A 20 mm lead screw winds a breaker truck into its cabinet, and this part passes the force from the screw's bronze nut to the truck's 3 mm tray, whose underside is at z 41 (x from the truck's middle, y back from the front beam, z up from the wheel flanges). The nut, 60 x 28 mm, lies against its rear face at y 148, centred on x 0 and z 24, with M6 threads at x ±23, and two 5 mm ribs back it from the front at x ±13; a lock bar at x -34, a position bar at x 40 and the tray's lower edge at z 4 limit the room. Someone forcing the crank with 25 N m makes 2π x 25 x 0.15 / 0.004 = 5.9 kN along the screw; 1,500 a year, indoors.

The screw runs 17 mm below the tray, so a forced crank bends this plate where it meets the sheet. With 12 mm of S235, 64 mm wide, the stress there is 5,900 x 17 / (64 x 12² / 6) = 65 MPa, even if the ribs carried nothing.

The 64 mm width covers the nut's 60 mm and stays 2 mm clear of the lock bar. A 28 mm tab on the upper edge goes through a slot in the tray and ends flush with its top. It places the plate square to the screw and lets it be welded from above as well.

The screw passes through a 21 mm hole with 0.5 mm to spare all round, so only the nut touches its thread. The M6 holes are 6.6 mm, which lets the nut settle on the screw before it is tightened.

The outline is laser cut. The holes are drilled on the mill, because 6.6 mm is little more than half the plate's thickness and a laser would leave them tapered.

The model, in OpenSCAD:

```openscad
// Nut bearer, drawn lying on its rear face: x is the truck's x, y is the truck's z,
// and z runs forward from the face that takes the nut, at the truck's y 148.

$fn = 96;

CHASSIS_T = 3;
CHASSIS_LOW = 4;
CHASSIS_TOP = 44;
CHASSIS_MID = (CHASSIS_LOW + CHASSIS_TOP) / 2;
CHASSIS_UNDER = CHASSIS_TOP - CHASSIS_T;
LEAD_D = 20;
BEARER_T = 12;
BEARER_W = 64;
BEARER_LOW = 6;
BEARER_TAB = 28;
BEARER_R = 3;
NUT_SCREW_X = 23;
eps = 0.01;

// Holes up through a piece of the given depth, at each point (x, y).
module drill(d, depth, points) {
    for (p = points)
        translate([p[0], p[1], -eps])
            cylinder(d = d, h = depth + 2 * eps);
}

module nut_bearer_blank() {
    linear_extrude(BEARER_T) {
        // body, rounded at its two low corners
        hull() {
            for (x = [-1, 1] * (BEARER_W / 2 - BEARER_R))
                translate([x, BEARER_LOW + BEARER_R])
                    circle(BEARER_R);
            translate([-BEARER_W / 2, BEARER_LOW + BEARER_R])
                square([BEARER_W, CHASSIS_UNDER - BEARER_LOW - BEARER_R]);
        }
        // tab, up through the chassis plate
        translate([-BEARER_TAB / 2, CHASSIS_MID])
            square([BEARER_TAB, CHASSIS_TOP - CHASSIS_MID]);
    }
}

difference() {
    nut_bearer_blank();
    drill(LEAD_D + 1, BEARER_T, [[0, CHASSIS_MID]]);
    drill(6.6, BEARER_T, [[-NUT_SCREW_X, CHASSIS_MID], [NUT_SCREW_X, CHASSIS_MID]]);
}
```
